- Five liquid lines must cross a compartment full of 230 V parts, from a bulkhead to the outside. They carry water, 85 % phosphoric acid and filtrate. A leak may not reach the mains parts, and has to show outside.
- Datum: the bulkhead's rear face, and the middle of the opening in the rear panel.
- The lines come through a rubber grommet whose flange is 46 mm across and 2 thick. Its middle is 14 to the right of the datum, seen from the front.
- The rear panel's outer face is 116.5 behind the bulkhead. Its opening is 86 x 56, with R6 corners.
- Outside, each line ends in a bulkhead union with an M10 x 1 thread, a 14 mm hexagon inside and a nut outside.
- A frame's edge limits the room to 43 mm on the right.
- On the bulkhead's front, another panel's flange lies from 12.5 to 38.5 to the left of the datum. No screw's nut can stand there.
- The rear panel must come off without opening any line.
- 100 a year.

A deep box with one closed end is a costly fold-and-weld job and would need a mould in plastic. At 100 a year I print it in PETG, standing on its closed end, with supports only under the flange.

The box is 84 x 54 mm outside with 3 mm walls. Its cavity, 78 x 48, just takes in the grommet's flange, with 2 mm to spare at the side and 1 above and below. It is 126.5 long, so it passes through the rear panel's opening with 1 mm of gap, and its end stands out 10 past the panel. The panel slips off over it, and the unions stay where they are.

The unions stand in two rows, three above and two below, in 10.4 mm holes at least 24 apart, which leaves room for the nuts. A 4 mm hole low in the end wall, 0.5 above the floor, lets a leak weep out where it is seen. From a flush end, 116.5 long, the leak would run down into the 1 mm gap under the box and back into the mains compartment. That is why the end stands out, and why a drip groove 2 wide and 1 deep runs across the underside, 3 from the end: the drops fall outside the panel. The groove leaves 2 of the wall's 3 mm. At the front, a leak stands 0.5 deep on the floor before it reaches the hole, and would seep out under a dry flange. So the flange is bedded on a bead of neutral-cure silicone all round the cavity, which at the sides has only the 3 mm wall to lie on. To take the box off, the bead is cut, and a new one is laid when it goes back. The flange reaches 13 mm above and below the box and takes four M3 screws.

CAD program (build123d, mm):

```python
"""Wet box. Leads the liquid lines from the bulkhead to the outside, walled off from the mains; a leak in it weeps out at the back.
Its flange is bedded on silicone all round the cavity.
The origin is the datum; z runs to the back, y up, and x to the left as seen from the front."""

import itertools
from build123d import *

UP = (0, 0, 1)
DOWN = (0, 0, -1)


def row(first, pitch, count):
    return [first + k * pitch for k in range(count)]


def pair(middle, distance):
    return [middle - distance / 2, middle + distance / 2]


def grid(xs, ys, zs):
    """Every point that the three values, or lists of values, make."""
    return list(itertools.product(*(v if isinstance(v, (list, tuple)) else [v] for v in (xs, ys, zs))))


DEPTH = 730
SHEET = 1.5
BULKHEAD_Y = 612
BEHIND = BULKHEAD_Y + SHEET
WET_BOX_NOSE = 10  # the end stands out so far past the rear panel, so that a leak drips outside
WET_BOX_SIZE = (84, 54, DEPTH + WET_BOX_NOSE - BEHIND)
WET_BOX_WALL = 3
WET_BOX_HOLES = grid((-30, 2), pair(0, 68), 0)
UNION_D, UNION_HOLES = 10, [*grid(pair(0, 36), -12, WET_BOX_SIZE[2]), *grid(row(-24, 24, 3), 12, WET_BOX_SIZE[2])]  # filtrate, waste, acid, rinse water, flush water


def facing(points, way):
    """A place at each point, with z along way."""
    return [Location(Plane(p, z_dir=way)) for p in points]


def bosses(points, way, d, height, mode=Mode.ADD):
    with Locations(*facing(points, way)):
        Cylinder(d / 2, height, align=(Align.CENTER, Align.CENTER, Align.MIN), mode=mode)


def holes(points, way, d, depth):
    """Holes from points on a face that looks along way."""
    bosses(points, -Vector(way), d, depth, Mode.SUBTRACT)


(w, h, length), wall = WET_BOX_SIZE, WET_BOX_WALL
with BuildPart() as box:
    with BuildSketch():
        RectangleRounded(w, h + 26, 5)
    extrude(amount=wall)
    with BuildSketch():
        RectangleRounded(w, h, 5)
    extrude(amount=length)
    with BuildSketch():
        RectangleRounded(w - 2 * wall, h - 2 * wall, 2)
    extrude(amount=length - wall, mode=Mode.SUBTRACT)
    holes(UNION_HOLES, UP, UNION_D + 0.4, wall)
    holes([(0, wall + 2.5 - h / 2, length)], UP, 4, wall)
    with Locations((0, -h / 2, length - 4)):
        Box(w, 2, 2, mode=Mode.SUBTRACT)  # drip groove, 1 deep in the underside
    holes(WET_BOX_HOLES, DOWN, 4, wall)

result = box.part
```
